This part connects a cylinder's hollow push rod to the rod end above it. Datum: the push rod's end face.

- The push rod is 37.96 mm across, with an M30 × 1.5 thread inside, 25 mm deep.
- The rod end has an M20 × 1.5 male shank. Its ball centre belongs 69 mm above the datum, and its shank ends 78 mm from the ball, which is 9 mm below the datum.
- The shank's thread begins 36 mm above the datum, and a 10 mm jam nut must fit on it too.
- Length has to be adjustable by a few millimetres at assembly, then locked twice over.
- It must be possible to tighten the joint with a spanner.
- Load 6,440 N in push and pull, reversing. Indoors; 720 a year.

Because the shank ends below the push rod's face, the plug is threaded inside and out at the same height. That keeps the joint short.

The outer thread is M30 × 1.5, 22 mm long, under a 37.8 mm shoulder that seats on the rod's end. The inner M20 × 1.5 thread runs 36 mm down from the top. The shank fills 31 mm of it, which leaves 5 mm free below it. At the relief under the shoulder the ring between the threads is still 293 mm², so 6,440 N gives 22 MPa.

The shoulder is 22 mm high, which leaves 14 mm of exposed shank: 10 mm for the jam nut and 4 mm for screwing the rod end further in. Two flats, 32 mm across, take the spanner. Between them an M6 cross hole holds a set screw against the shank, the second lock beside the jam nut.

It is all turning, drilling and tapping, with two flats to mill, so I use free-cutting steel, zinc plated.

CAD program (CadQuery, mm):

```python
"""Rod plug."""

import cadquery as cq

ROD_THREAD = 30
NOSE_L = 22
PLUG_D = 37.8
PLUG_H = 22
PLUG_FLATS = 32
PLUG_FLATS_Z = 8
PLUG_BORE = 8  # the plug's M20 thread ends this far from its lower end
SET_SCREW, SET_SCREW_Z = (6, 8), 8  # in the plug's side, on the eye's shank
FINE = 1.5  # pitch of the M20 and M30 threads


def stud(size, shoulder, length, way, pitch):
    """A male thread with its relief and lead, from the shoulder to the tip."""
    core, relief = round(size - 1.5 * pitch, 1), min(3, 2 * pitch)
    return [(core, shoulder), (core, shoulder + way * relief), (size, shoulder + way * relief),
            (size, shoulder + way * (length - pitch)), (size - 2 * pitch, shoulder + way * length)]


# (diameter, z) corners
profile = [*reversed(stud(ROD_THREAD, 0, NOSE_L, -1, FINE)), (PLUG_D, 0), (PLUG_D, PLUG_H - 1), (PLUG_D - 2, PLUG_H),
           (20, PLUG_H), (20, PLUG_BORE - NOSE_L), (20 - FINE, PLUG_BORE - NOSE_L), (20 - FINE, -NOSE_L)]

plug = (
    cq.Workplane("XZ")
    .polyline([(d / 2, z) for d, z in profile])
    .close()
    .revolve(360, (0, 0), (0, 1))
)

spanner_flats = (
    cq.Workplane("XY", origin=(0, 0, PLUG_FLATS_Z))
    .pushPoints([(-PLUG_FLATS, 0), (PLUG_FLATS, 0)])
    .rect(PLUG_FLATS, 2 * PLUG_FLATS)
    .extrude(PLUG_H - PLUG_FLATS_Z)
)

set_screw = (
    cq.Workplane("XZ", origin=(0, 0, SET_SCREW_Z))
    .circle(SET_SCREW[0] / 2)
    .extrude(-PLUG_D / 2)  # M6
)

result = plug.cut(spanner_flats).cut(set_screw)
```
